- One part serves as hinge pivot and as joining bolt throughout a leg brace: 16 in each set, 320 a year.
- Hinge: a fork 13 mm wide with 8 mm bores in two 2.9 mm cheeks and a 7.2 mm slot between. An eye with bronze bushes, reamed to 8 mm before they are pressed in, turns in the slot.
- Joints: stacks of 13.5 to 13.6 mm with 8.3 mm holes, closed tight.
- In every place an M5 button-head screw comes from the far side, reaching 10 to 11 mm into the part. That side takes the key; this side must be held against turning.
- Worst load: an ankle stop presses the eye across the pivot with about 6.3 kN, shared by both cheeks.
- Room beyond the near face: 3 mm, since the body lies there.
- Sweat and cleaning; no regular oiling.

The same piece must be a running journal in one place and a clamp in another. A sleeve does both. Its 13 mm length equals the fork's width, so the screw head seats on the sleeve's end without squeezing the slot. In the thicker stacks it ends 0.5 to 0.6 mm short, and the screw pulls the joint tight.

It is turned from 17-4PH stainless, bought as bar already aged to H1150, so no heat treatment follows to move the sizes. It cuts more slowly than 303, and stands sweat if it is kept clean. The journal is 7.92 mm, for a running fit in the 8 mm bushes. An M5 thread goes right through.

The head is 14 mm across and only 2 mm thick, to lie close to the body. A slot of 1.6 × 0.9 mm lets a screwdriver hold it.

In double shear, 6.3 kN over 2 × 29.6 mm² gives 106 MPa. Bending across the slot is higher: 3.1 kN × 3.3 mm / 41 mm³ = 250 MPa. Annealed 303 yields at 190 to 240 MPa, so an ankle pivot of that steel would be 4 to 32% over its yield and could bend for good. 17-4PH at H1150 yields at about 720 MPa, 2.9 times the stress. All 16 are made of it, since the ankle's pivots look like the rest. The ankle pivot must still be load-tested first.

CAD program (CadQuery, mm):

```python
"""Pivot bolt. A sleeve bolt, tapped M5 right through; a screwdriver holds it by its slot.

Stainless 17-4PH, aged to H1150: annealed 303 would bend at the ankle.
"""

import cadquery as cq

FORK_T = 13
PIVOT_D, PIVOT_PLAY, PIVOT_HEAD, PIVOT_HEAD_T, PIVOT_SLOT = 8, 0.08, 14, 2, (1.6, 0.9)  # 0.05 of play is left when the bushes are pressed in

JOURNAL = (PIVOT_D - PIVOT_PLAY) / 2

bolt = (
    cq.Workplane("XY", origin=(0, 0, -PIVOT_HEAD_T))
    .circle(PIVOT_HEAD / 2)
    .extrude(PIVOT_HEAD_T)
    .faces(">Z")
    .workplane()
    .circle(JOURNAL)
    .extrude(FORK_T)
    .faces(">Z")
    .edges()
    .chamfer(0.4)
    .faces(">Z")
    .workplane()
    .hole(5)
    .faces("<Z")
    .workplane()
    .rect(PIVOT_HEAD + 1, PIVOT_SLOT[0])
    .cutBlind(-PIVOT_SLOT[1])
)

result = bolt
```
